Last gear in the drive of a small toy robot. It turns the wheel's axle at about 98 rpm. Distances along the axle are measured from the middle of the wheel.

- Driven by a 12-tooth acetal pinion: module 0.5, 20 degrees, profile shift +0.3, from 14.9 to 19.4 mm, on a parallel shaft 12 mm away. The ratio must be 3 to 1.
- Axle: 3 mm steel, knurled from 15 to 18.7 mm, ending at 19 mm. The gear must not slip on it.
- Housing: free from 14.65 to 19.5 mm, at a radius of 9.75 mm.
- Torque at the axle: 0.045 N m in normal running, 0.17 N m when a child holds the wheel. There is no clutch.
- Greased once, for life. 60,000 a year.

The ratio asks for 36 teeth, and the 12 mm centre distance for a profile shift of -0.3 against the pinion's +0.3. The tips then reach a radius of 9.35 mm, 0.4 mm inside the housing.

A held wheel decides the width. At the 9 mm pitch radius, 0.17 N m is about 19 N. With all of it on the tip of one tooth, 1.1 mm high and 0.82 mm thick at its root, a 4 mm width sees about 47 MPa. Acetal stands about 65. Teeth 2 mm wide would see twice the stress and break.

Acetal also runs well on a little grease, and injection moulding gives the teeth without cutting. Between hub and rim I core the gear out to a 2 mm web, so that no thick section shrinks and pulls the teeth out of round. The bore is 2.96 mm, a press fit on the axle's knurl.

CAD program (CadQuery, mm):

```python
"""Axle gear. z runs outward along the axle; z = 0 is the gear's end nearer the wheel, 15 mm from the wheel's middle."""

import math
import cadquery as cq

MODULE, PRESSURE, SHIFT, BACKLASH = 0.5, 20, 0.3, 0.1
WHEEL_TEETH = 36
GEAR_W = 2
DISH_D = 14
AXLE_GEAR_W = 4
AXLE_D = 3
AXLE_PRESS = 0.04
WHEEL_HUB = 6.4


def sin(degrees):
    return math.sin(math.radians(degrees))


def cos(degrees):
    return math.cos(math.radians(degrees))


def tan(degrees):
    return math.tan(math.radians(degrees))


def polar(r, degrees):
    return r * cos(degrees), r * sin(degrees)


def turned(points):
    """Revolves an outline of (r, z) about z."""
    return cq.Workplane("XZ").polyline(points).close().revolve(360, (0, 0), (0, 1))


def gear_outline(teeth, shift, turn=0):
    """Involute spur teeth; with turn = 0.5 a gap lies on +x in place of a tooth."""
    pitch = MODULE * teeth / 2
    base, tip, root = pitch * cos(PRESSURE), pitch + MODULE * (1 + shift), pitch - MODULE * (1.25 - shift)
    involute = lambda r: math.degrees(math.tan(a := math.acos(min(base / r, 1))) - a)
    thick = MODULE * (math.pi / 2 + 2 * shift * tan(PRESSURE)) - BACKLASH / 2
    half = lambda r: math.degrees(thick / 2 / pitch) + involute(pitch) - involute(r)
    start = max(base, root)
    middle = (start + tip) / 2
    outline = cq.Workplane("XY")
    for k in range(teeth):
        at = lambda r, s: polar(r, (k + turn) * 360 / teeth + s * half(r))
        first = at(min(root, start), -1)
        outline = outline.lineTo(*first) if k else outline.moveTo(*first)
        if base > root:
            outline = outline.lineTo(*at(base, -1))
        outline = (
            outline.threePointArc(at(middle, -1), at(tip, -1))
            .lineTo(*at(tip, 1))
            .threePointArc(at(middle, 1), at(start, 1))
        )
        if base > root:
            outline = outline.lineTo(*at(root, 1))
    return outline.close()


hub, rim = WHEEL_HUB / 2, DISH_D / 2 - 0.5  # cored out to a web between them
core = turned([(hub, 0), (rim, 0), (rim - 0.3, AXLE_GEAR_W - GEAR_W), (hub + 0.3, AXLE_GEAR_W - GEAR_W)])

result = (
    gear_outline(WHEEL_TEETH, -SHIFT, 0.5)
    .extrude(AXLE_GEAR_W)
    .faces(">Z")
    .workplane(origin=(0, 0, 0))
    .hole(AXLE_D - AXLE_PRESS)
    .cut(core)
)
```
